The tail of a toy drone carries a mock engine block that hides a water tank; this is its upper half, 100,000 a year. Take the centre of the disc as origin and heights from the seam with the lower half. The foam hull ends in a hollow arc of 125 mm radius that reaches 96 mm behind the origin on the centre line. Foam tongues, 11 mm wide, enter the block round four 1.4 mm screws, which come from below at 14 mm to each side and 103 mm back, and at 35 and 106 mm; the inner tongues stand 3.05 mm above the seam, the outer 2.6 mm. The tank's barrel, 7.1 mm in radius, lies fore and aft 3 mm above the seam, with an upright 9.2 mm filler neck 106 mm back. A nozzle 21.8 mm across begins 111.2 mm back. The tank's two screw lugs, 30.2 mm wide over all, begin 113 mm back, and the nozzle's ears, 31 mm wide over all, lie behind them from 118.6 mm. The shell must hold tank and hull still through a 1 m drop of the 0.1 kg craft.

A thin visible cover with much relief calls for injection moulding, and PP with a 0.75 mm wall bends in a drop rather than cracks. The plate between the pods is only 3.4 mm high, so its underside at 2.65 mm presses the inner foam tongues by 0.4 mm. Over the outer tongues the wing is higher, so crossed ribs reach down to 2.2 mm and press them equally. That removes rattle without glue.

So low a plate leaves little depth for a thread. I let the screw bosses reach 2 mm below the seam, which makes the pilots 4.8 mm deep instead of 2.8.

A cowl arches over the tank, and a lip inside it, bored to 7.14 mm radius, bears on the barrel. The neck passes a hole about 9.7 mm wide that is open toward the nozzle. Two pods and a pair of ribbed wings make the engine look. The rear faces lean 1.5° so that the shell leaves the mould upward, and the front follows the hull's arc with 0.15 mm of play.

CAD program (CadQuery, mm):

```python
"""Upper engine shell."""

from math import radians, tan
import cadquery as cq

PP_WALL = 0.75
FRAME_WALL = 0.9
FOAM_CRUSH = 0.4
DRAFT = 1.5
PIN_DRAFT = 0.6
RIB_DRAFT = 0.8
GAP = 0.15  # between mouldings that slip together
PILOT_D = 1.1
BOSS_D = 3.2
POST_D = 4.6
DISC_R, SEAM_Z = 130, 32
TAIL_Y, TAIL_R = -96, 125  # the hollow arc that the engine block lies against
BLOCK_Y, PLATE_UP = -116, 3.4
WING_X, TIP_X, TIP_R = 27.8, 54.3, 4.3
WING_ROWS = ((27.8, -120, 4.6, 7.4), (36, -118, 4.4, 6.3), (44, -116.2, 4, 5.3), (52, -114.8, 3.7, 4.4), (60, -113, 3.2, 3.6))  # x, rear edge, height at shoulder and at root
WING_ROOT_Y = -94
RIB_X, RIB_PITCH, RIBS, RIB_W, RIB_H = 28.5, 3.3, 9, 0.9, 0.4
POD_X = 22.5
POD_END_Y = -122
POD_DISH = 0.5
POD_PROFILE = ((-94, 6), (-99.3, 6), (-99.3, 5.5), (-100.6, 5.5), (-100.6, 5), (-112, 5), (-112, 5.3), (-117, 5.3), (-117, 5.6), (-118.2, 5.6), (POD_END_Y, 4.5))  # y, radius
POD_FLUTES, POD_FLUTE_STEP, BADGE_Y = 7, 19, -107
POD_TEETH, POD_TOOTH_STEP, POD_TOOTH_W = 5, 20, 0.9
BLOCK_SCREWS, BOSS_DROP = ((14, -103), (35, -106)), 2  # the upper bosses reach below the seam
TONGUE_H = 2.6
CRUSH_RIB = 9
MIST_Y, MIST_Z = -120.2, 35
NOZZLE_R = 10.9
SKIRT_L = 9
LUG_X = 13.2
TANK_R = 7.2
COWL_R = 8.1
NECK_Y = -106
NECK_D = 9.2
LUG_END = 7.3
UP = (True, True, False)


def rise(run, angle):
    return run * tan(radians(angle))


def post(d, root, tip, at, angle=PIN_DRAFT):
    """A round feature along z that is d across at its tip and widens toward its root."""
    x, y = at
    return cq.Solid.makeCone(
        d / 2 + rise(abs(tip - root), angle),
        d / 2,
        abs(tip - root),
        cq.Vector(x, y, root),
        cq.Vector(0, 0, tip - root),
    )


def wing(inset):
    """The right wing with its ribs, before its rear is flattened; with an inset, plain."""
    sections = []
    for x, rear, shoulder, root in WING_ROWS:
        rear, shoulder, root = rear + inset, shoulder - inset, root - inset
        run = 1.3 * shoulder
        slope = (root - shoulder) / (WING_ROOT_Y - rear - run)
        section = (
            cq.Workplane("YZ", origin=(x, 0, 0))
            .bezier([
                (rear, -0.3),
                (rear + 0.05, 0.55 * shoulder),
                (rear + 0.45 * run, shoulder - 0.55 * run * slope),
                (rear + run, shoulder),
            ])
            .lineTo(WING_ROOT_Y, root)
            .lineTo(WING_ROOT_Y, -0.3)
            .close()
        )
        sections.append(section.val())
    start, tip_r = WING_X + max(inset, 0), TIP_R - max(inset, 0)
    plan = (
        cq.Workplane("XZ")
        .moveTo(start, -10)
        .lineTo(TIP_X, -10)
        .lineTo(TIP_X, -tip_r)
        .threePointArc((TIP_X + tip_r, 0), (TIP_X, tip_r))
        .lineTo(TIP_X, 10)
        .lineTo(start, 10)
        .close()
        .extrude(DISC_R)
    )
    body = cq.Workplane(obj=cq.Solid.makeLoft(sections)).intersect(plan)
    if inset == 0:
        ribs = (
            cq.Workplane("XY")
            .pushPoints([(RIB_X + k * RIB_PITCH, 0) for k in range(RIBS)])
            .box(RIB_W, 3 * DISC_R, 30)
            .intersect(wing(-RIB_H))
        )
        body = body.union(ribs)
    return body


def pod(inset):
    """The right pod with its rings and fluted cone, or the plain room inside it."""
    (y0, r0), (y1, r1) = POD_PROFILE[-2:]
    bore = min(r for _, r in POD_PROFILE[:-1]) - inset
    profile = ((WING_ROOT_Y, bore), (y0, bore), (y1, bore - 0.9)) if inset else POD_PROFILE
    body = (
        cq.Workplane("XY")
        .polyline([(0, WING_ROOT_Y), *[(-r, y) for y, r in profile], (0, y1)])
        .close()
        .revolve(360, (0, 0, 0), (0, 1, 0))
    )
    if not inset:
        start, end = cq.Vector(0, y0 - 0.2, r0 + 0.35), cq.Vector(0, y1, r1 + 0.35)
        flute = cq.Solid.makeCylinder(0.65, (end - start).Length + 0.5, start, end - start)
        for k in range(POD_FLUTES):
            angle = (k - (POD_FLUTES - 1) / 2) * POD_FLUTE_STEP
            body = body.cut(flute.rotate(cq.Vector(0, 0, 0), cq.Vector(0, 1, 0), angle))
        ring_y, ring_r = POD_PROFILE[1]  # teeth round its root
        tooth = cq.Solid.makeCylinder(
            POD_TOOTH_W, WING_ROOT_Y - ring_y + 1, cq.Vector(0, ring_y - 0.1, ring_r + 0.5), cq.Vector(0, 1, 0)
        )
        for k in range(POD_TEETH):
            angle = (k - (POD_TEETH - 1) / 2) * POD_TOOTH_STEP
            body = body.cut(tooth.rotate(cq.Vector(0, 0, 0), cq.Vector(0, 1, 0), angle))
        # past its outer groove the hull's arc would leave a feather of this ring, so it ends there
        groove_r = POD_PROFILE[2][1]
        feather = (
            cq.Workplane("XY")
            .polyline([(groove_r, ring_y), (groove_r + 1, ring_y), (groove_r + 1, WING_ROOT_Y), (groove_r, WING_ROOT_Y)])
            .close()
            .revolve(90 - (POD_TEETH - 1) / 2 * POD_TOOTH_STEP, (0, 0, 0), (0, -1, 0))
        )
        body = body.cut(feather)
    body = body.intersect(before(POD_END_Y + (inset + POD_DISH) * bool(inset) + 0.05))
    return body.translate((POD_X, 0, 0))


def before(y):
    """All that lies ahead of a rear face which leans forward from y at the seam."""
    return (
        cq.Workplane("YZ")
        .polyline([(y - rise(10, DRAFT), -10), (0, -10), (0, 20), (y + rise(20, DRAFT), 20)])
        .close()
        .extrude(DISC_R, both=True)
    )


def engine_form(inset=0):
    """Plate, wings, pods and cowl as one body; with an inset, the room inside them."""
    cowl = (
        cq.Workplane("XZ", origin=(0, WING_ROOT_Y, MIST_Z - SEAM_Z))
        .circle(COWL_R - inset)
        .extrude(WING_ROOT_Y - BLOCK_Y - 1)
    )
    above = cq.Workplane("XY", origin=(0, 0, -0.2 * bool(inset))).box(3 * DISC_R, 3 * DISC_R, 40, centered=UP)
    return (
        cq.Workplane("XY", origin=(0, WING_ROOT_Y - DISC_R, -0.3))
        .box(WING_X + 2, DISC_R, PLATE_UP - inset + 0.3, centered=False)
        .union(wing(inset))
        .intersect(before(BLOCK_Y + inset))
        .union(pod(inset))
        .mirror("YZ", union=True)
        .union(cowl)
        .intersect(above)
    )


def block_screws():
    return [(side * x, y) for x, y in BLOCK_SCREWS for side in (-1, 1)]


def engine_shell():
    room = (
        cq.Workplane("XY", origin=(0, 0, -10))
        .box(DISC_R, 3 * DISC_R, 10, centered=UP)
        .union(engine_form(PP_WALL / 2))
    )
    # ribs that crush the outer tongues
    ribs = cq.Workplane("XY", origin=(0, 0, 8)).pushPoints(block_screws()[2:])
    rib_h = 8 - (TONGUE_H - FOAM_CRUSH)
    across = ribs.rect(CRUSH_RIB, FRAME_WALL).extrude(-rib_h, taper=RIB_DRAFT)
    along = (
        cq.Workplane("XY", origin=(0, 0, 8))
        .pushPoints(block_screws()[2:])
        .rect(FRAME_WALL, CRUSH_RIB)
        .extrude(-rib_h, taper=RIB_DRAFT)
    )
    posts = across.union(along)
    for at in block_screws():
        posts = posts.union(post(BOSS_D, 10, -BOSS_DROP, at))
    posts = posts.intersect(room)

    tail = cq.Workplane("XY", origin=(0, TAIL_Y - TAIL_R, -15)).circle(TAIL_R - GAP).extrude(30)
    # room for the nozzle's skirt
    skirt = cq.Workplane("XY", origin=(0, MIST_Y + SKIRT_L + GAP - 10, 0)).box(2 * (NOZZLE_R + GAP), 20, 30)
    return engine_form().cut(engine_form(PP_WALL)).union(posts).intersect(tail).cut(skirt)


def make_upper_engine_shell():
    badges = (
        cq.Workplane("XY", origin=(0, 0, PLATE_UP))
        .pushPoints([(POD_X, BADGE_Y), (-POD_X, BADGE_Y)])
        .ellipse(3, 2.6)
        .extrude(5)
    )
    pods = (
        cq.Workplane("XZ", origin=(0, BADGE_Y, 0))
        .pushPoints([(POD_X, 0), (-POD_X, 0)])
        .circle(POD_PROFILE[5][1] - 0.25)
        .extrude(5, both=True)
    )
    lugs = cq.Workplane("XY", origin=(0, MIST_Y + LUG_END + GAP - 10, 0)).box(2 * (LUG_X + POST_D / 2 + GAP), 20, 30)
    shell = engine_shell().cut(badges.cut(pods)).cut(lugs)

    # the cowl's lip bears on the tank
    lip_y = MIST_Y + SKIRT_L + GAP
    lip = (
        cq.Workplane("XZ", origin=(0, lip_y, MIST_Z - SEAM_Z))
        .circle(COWL_R - 0.2)
        .circle(TANK_R - 0.06)
        .extrude(-3)
        .intersect(cq.Workplane("XY", origin=(0, lip_y, MIST_Z - SEAM_Z + 2)).box(20, 20, 10, centered=UP))
    )
    shell = shell.union(lip)

    shell = shell.cut(post(NECK_D + 2 * GAP, 20, 0, (0, NECK_Y)))
    shell = shell.cut(
        cq.Workplane("XY", origin=(0, NECK_Y - NECK_D / 2, 0)).box(NECK_D - 2, NECK_D, 30, centered=UP)
    )  # open toward the nozzle
    for at in block_screws():
        shell = shell.cut(post(PILOT_D, -BOSS_DROP, PLATE_UP - 0.6, at))
    return shell


result = make_upper_engine_shell()
```
